In a low rack carrier, two lift levers are coupled by a pair of flat ties, and this pin joins the lower end of a lever to both ties and, on one lever, to the drive rod. Measured each way from the middle of the joint, the rod's eye reaches 10 mm, a 12 mm lever plate starts at 12.5 mm and a 10 mm tie at 27 mm; the lever plates have 20 mm holes, rod and ties have dry bushes of 20 mm bore in 23 mm seats, each rolled plate may be 0.9 mm too thick, and 48 mm is free to each side. The rod pulls with 21 kN against 6 kN from each tie while the lever swings 44° in dusty indoor air, and 1,600 pins are needed a year.

Bending decides the steel. The lever plates take the 9 kN that the ties leave, so the moment in the middle is 6 × 32 + 4.5 × 18.5 − 10.5 × 5 = 223 N·m. On a 20 mm pin that is about 284 MPa, which hardened 42CrMo4 carries easily. The pin is turned from bar, hardened, and ground to 19.96 mm, since the dry bushes need a hard, smooth shaft.

A 25 mm head stops one end, and a 19 mm groove takes a circlip at the other, so the pin slides through every plate from one side. Head and groove are 76 mm apart over a 74 mm stack. The 2 mm of play covers two ties that are each 0.9 mm too thick. A shallow relief beside the head lets the grinding wheel run out, and the far end is tapered to find the bushes.

The model, in OpenSCAD:

```openscad
// Tie pin.

$fn = 96;

PIN_D = 20;
BUSH_FLANGE = 1.5;
EYE_W = 20;
ARM_T = 12;
FORK_PLAY = 1;
CLIP_PLAY = 2;
FORK_GAP = EYE_W + 2 * (BUSH_FLANGE + FORK_PLAY);
FORK_W = FORK_GAP + 2 * ARM_T;
TIE_T = 10;

PIN_FIT = 0.04;
PIN_HEAD_D = 25;
PIN_HEAD_T = 3;
CLIP_GROOVE = 1.3;
// circlip groove to DIN 471
RELIEF_W = 2;
RELIEF = 0.4;
PIN_GROOVE = 19;
TIE_X = FORK_W / 2 + FORK_PLAY + BUSH_FLANGE;
TIE_GRIP = 2 * (TIE_X + TIE_T) + CLIP_PLAY;

// A ground shank from its shoulder at z = 0: relief, circlip groove, lead-in.
function shank(d, length, groove) =
    let (r = (d - PIN_FIT) / 2, end = length + 4)
    [
        [r - RELIEF, 0],
        [r - RELIEF, RELIEF_W],
        [r, RELIEF_W],
        [r, length],
        [groove / 2, length],
        [groove / 2, length + CLIP_GROOVE],
        [r, length + CLIP_GROOVE],
        [r, end - 1],
        [r - 0.6, end],
        [0, end]
    ];

head_d = PIN_HEAD_D;
head_t = PIN_HEAD_T;
length = TIE_GRIP;
groove = PIN_GROOVE;

rotate_extrude()
    polygon(concat(
        [
            [0, -head_t],
            [head_d / 2 - 0.5, -head_t],
            [head_d / 2, 0.5 - head_t],
            [head_d / 2, 0]
        ],
        shank(PIN_D, length, groove)
    ));
```
